- Cushion between the wearer's back and the plates and screws of a housing worn there.
- Datum: middle of the housing's foot; x across, y up, mm.
- Upper plate's corners: (±72, 98), (±90, 213), (±56, 255). Below it, on the housing's flat back, a plate 78 to 96 wide runs down to y 0 and on past the foot.
- M4 heads, 7.6 across: (0, 26), (±8, 84) and (±62, 112) rise 2.2 off the plates; (±68, 228) and (±20, 242) rise 5.2.
- A bar 14 wide joins each upper pair, its top 3 off the plate.
- Webbing 1 thick lies between plate and pad.
- Sewn on; sweat and washing.
- 500 a year.

No screw may be felt through this pad, and the four upper heads decide its thickness. They rise 5.2 mm. On 1 mm of webbing, a 5 mm pad puts its face at 6 mm, so those heads lie 0.8 below it and the others 3.8. That 0.8 is thin once the foam is pressed, and has to be tested on a wearer.

Each head gets a 9 mm hole, 0.7 clear all round. The bars have no cut-outs; the foam gives over them.

The outline follows the upper plate's shoulders and top, 177 mm at its widest. Lower down, above its rounded corners, it stays 132 mm or wider, beyond the narrow plate, so that plate's edges are covered as far down as the pad goes. The upper plate's sides stand out of the pad by up to 7 mm. The pad starts 8 mm above the foot, so the narrow plate's last 8 mm on the housing lie bare. To cover them, the pad's lower edge must come down to y 0; between its rounded corners it is 101 mm long there, against the plate's 96.

The material is faced foam, which can be sewn and washed. One die cuts outline and all nine holes in a stroke.

The part in CadQuery (millimetres):

```python
"""Back pad."""

import cadquery as cq

SIDES = (1, -1)  # right, left
BAR_ENDS = [(20, 242), (68, 228)]  # the screws at the ends of the right-hand bar
PANEL_FEET, BAR_SCREWS = [(side * 62, 112) for side in SIDES], [(side * x, y) for x, y in BAR_ENDS for side in SIDES]
PANEL_SCREWS = PANEL_FEET + BAR_SCREWS
SPINE_SCREWS = [(0, 26), (8, 84), (-8, 84)]
PAD_T = 5
BACK_PANEL = [(72, 98, 8), (90, 213, 14), (56, 255, 8)]
BACK_PAD = [(66, 8, 16), (71, 140, 80), *BACK_PANEL[1:]]  # every screw's head is sunk in it
SCREW_RECESS = 9


def mirrored(half):
    """The corners of a whole outline, from those of its right half."""
    return [*half, *[(-x, *rest) for x, *rest in reversed(half)]]


corners = mirrored(BACK_PAD)

pad = (
    cq.Workplane("XY")
    .workplane(offset=-PAD_T / 2)
    .polyline([(x, y) for x, y, _ in corners])
    .close()
    .extrude(PAD_T)
)
for x, y, radius in corners:
    pad = pad.edges(cq.selectors.NearestToPointSelector((x, y, 0))).fillet(radius)

result = (
    pad.faces(">Z")
    .workplane(origin=(0, 0, 0))
    .pushPoints(PANEL_SCREWS + SPINE_SCREWS)
    .hole(SCREW_RECESS)
)
```
